Please design the round finger key that sits in each upper corner of a toy remote: two a set, 100,000 a year.

Work along the key's axis, from the case's outer face at the corner. The hole is 9.8 mm across and split in half by the case's seam, so the key is laid in before the case is closed. The wall is 2 mm thick and follows a 20 mm corner radius, so its inner face curves inward away from the axis. A side-acting switch sits inside; the tip of its 3.5 mm plunger is 6.6 mm in. It moves 0.25 mm at 1.6 N.

The index finger works it unseen, so it should stand clearly out of the case. It must stay captive and must not rub on the curved wall.

The key is fully round, so it can be laid in at any angle. Its 9.4 mm body leaves 0.2 mm of play in the hole and stands 2 mm proud, with an 0.8 mm rounded edge for the finger.

A flange 11.4 mm across keeps it in. The inner wall has an 18 mm radius, so at the flange's edge it lies 2 + 0.9 = 2.9 mm in. I set the flange 3.4 mm in, which leaves about 0.5 mm where the wall comes closest.

It is moulded in ABS. A solid plug over 9 mm thick would sink, so I core it to a 1.2 mm skirt under a 1.3 mm top. A central pin, about 2 mm across, reaches the plunger at 6.6 mm. The mould parts behind the flange and is gated there, out of sight.

The part in build123d (millimetres):

```python
"""Shoulder key. Its axis is z, with the case's outer face at z = 0."""

from build123d import *

KEY_FLANGE = 1
SHOULDER_D = 9.4
SHOULDER_PROUD = 2
SHOULDER_FLANGE_D, SHOULDER_FLANGE_AT, SHOULDER_TIP = 11.4, 3.4, 6.6

r, inside, under = SHOULDER_D / 2, SHOULDER_D / 2 - 1.2, SHOULDER_PROUD - 1.3
with BuildPart() as key:
    with BuildSketch(Plane.XZ) as section:
        back = -SHOULDER_FLANGE_AT - KEY_FLANGE
        Polygon((0, -SHOULDER_TIP), (0.9, -SHOULDER_TIP), (1, under), (inside - 0.1, under), (inside, back), (SHOULDER_FLANGE_D / 2, back),
                (SHOULDER_FLANGE_D / 2, -SHOULDER_FLANGE_AT), (r, -SHOULDER_FLANGE_AT), (r - 0.07, SHOULDER_PROUD), (0, SHOULDER_PROUD), align=None)
        fillet(section.vertices().group_by(Axis.Y)[-1].sort_by(Axis.X)[-1], 0.8)
    revolve(axis=Axis.Z)

result = key.part
```
